This small link joins a toy wing's panel to its spar. Make one shape for both wings; 20,000 a year.

Look along the spar and take its axis as datum. The spar is a cross axle, 4.8 mm over its tips with 1.8 mm arms, one pair upright. The panel's two fixings lie in a line running forward from the spar and 14 degrees downward: a round pin, 4.8 mm with ribs to 4.93, at 8.0 mm, and a second cross axle of the same section at 16.0 mm, with its arms along and across that line.

The panel's flat root is on one side. The pin's 6 mm head must bear 3.9 mm from that root to let its far end snap. The spar ends flush with the root.

If someone holds the wing tip against a stalled drive, 9 N acts 37 mm outboard; the joint may then let go, but must go back by hand. Children press it together and pull it apart.

Three holes in a row at 8.0 mm do the job, in a bar 23.4 mm long and 7.4 mm wide with round ends. The pin's head sets the thickness at 3.9 mm.

The 14 degrees go into the spar's cross hole: it is turned against the row, while the other cross hole stays square to it. The panel then hangs at its angle with no separate wedge, and since both wings droop the same way, one shape fits both.

Each cross hole clears the axle's arms at 1.84 mm and grips only the tips, at 4.78 mm over a 2.4 mm waist. That gives a firm finger fit without tight flanks. Lead-ins of 0.3 mm guide the axle from either side. The middle hole is plain, 4.9 mm, because the pin's head lies on the surface.

ABS, injection moulded and parted at half thickness. The tip load is 9 x 37 = 333 N mm, which so short a grip may not hold; that it lets go unharmed needs a test.

The model, in CadQuery:

```python
"""Wing mount. The origin is the centre of the middle hole, at half thickness. z runs along the spar, whose hole is at x = 8.
The row runs forward toward -x, with y up; it is drawn level, not 14 degrees downward."""

import cadquery as cq

PITCH = 8
THIN = 3.9
WIDE = 7.4
HOLE = 4.9
DRAFT = 0.6
EDGE = 0.25
AXLE, ARM = 4.8, 1.8
AXLE_TIP, LEAD_IN = 0.5, 0.3
ARM_SLOT, GRIP, GRIP_LONG = 1.84, 0.02, 2.4
WING_ROLL = 14  # the panel's nose is turned down about the spar


def cross(across, arm, corner):
    return (
        cq.Sketch()
        .rect(2 * across, arm)
        .rect(arm, 2 * across)
        .clean()
        .vertices(cq.selectors.BoxSelector((-arm, -arm, -1), (arm, arm, 1)))
        .fillet(corner)
        .reset()
        .circle(across / 2, mode="i")
    )


def cross_hole(length, through=False, grip=GRIP_LONG + AXLE_TIP, arm=ARM_SLOT):
    """The room of a cross hole, from its mouth at z = 0 up. It narrows to its waist: at the far end, or in the middle if it has two mouths."""
    waist, tight = ((length - GRIP_LONG) / 2, GRIP_LONG) if through else (length - grip, grip)
    tips = [(HOLE / 2, 0), ((AXLE - GRIP) / 2, waist), ((AXLE - GRIP) / 2, waist + tight), *([(HOLE / 2, length)] if through else [])]
    hole = (
        cq.Workplane("XZ")
        .polyline([(0, 0), *tips, (0, length)])
        .close()
        .revolve(360, (0, 0, 0), (0, 1, 0))
        .intersect(cq.Workplane("XY").placeSketch(cross(2 * AXLE, arm, 0.32)).extrude(length))
    )
    lead_in = (
        cq.Workplane("XY")
        .placeSketch(cross(AXLE + 2 * LEAD_IN, ARM + 2 * LEAD_IN, 0.1))
        .extrude(LEAD_IN + 0.1, taper=45)
    )
    hole = hole.union(lead_in)
    if through:
        hole = hole.union(lead_in.rotate((0, 0, 0), (1, 0, 0), 180).translate((0, 0, length)))
    return hole


def drafted(outline, thick, edge=EDGE):
    """A slab about z = 0 that draws from its middle plane."""
    return (
        outline.extrude(thick / 2, taper=DRAFT)
        .faces(">Z")
        .edges()
        .fillet(edge)
        .mirror("XY", union=True)
    )


def slot(holes):
    return cq.Workplane("XY").slot2D((holes - 1) * PITCH + WIDE, WIDE)


room = cross_hole(THIN, through=True)

result = (
    drafted(slot(3), THIN)
    .faces(">Z")
    .workplane(origin=(0, 0, 0))
    .hole(HOLE)
    .cut(room.rotate((0, 0, 0), (0, 0, 1), -WING_ROLL).translate((PITCH, 0, -THIN / 2)))  # the spar's hole is clocked
    .cut(room.translate((-PITCH, 0, -THIN / 2)))
)
```
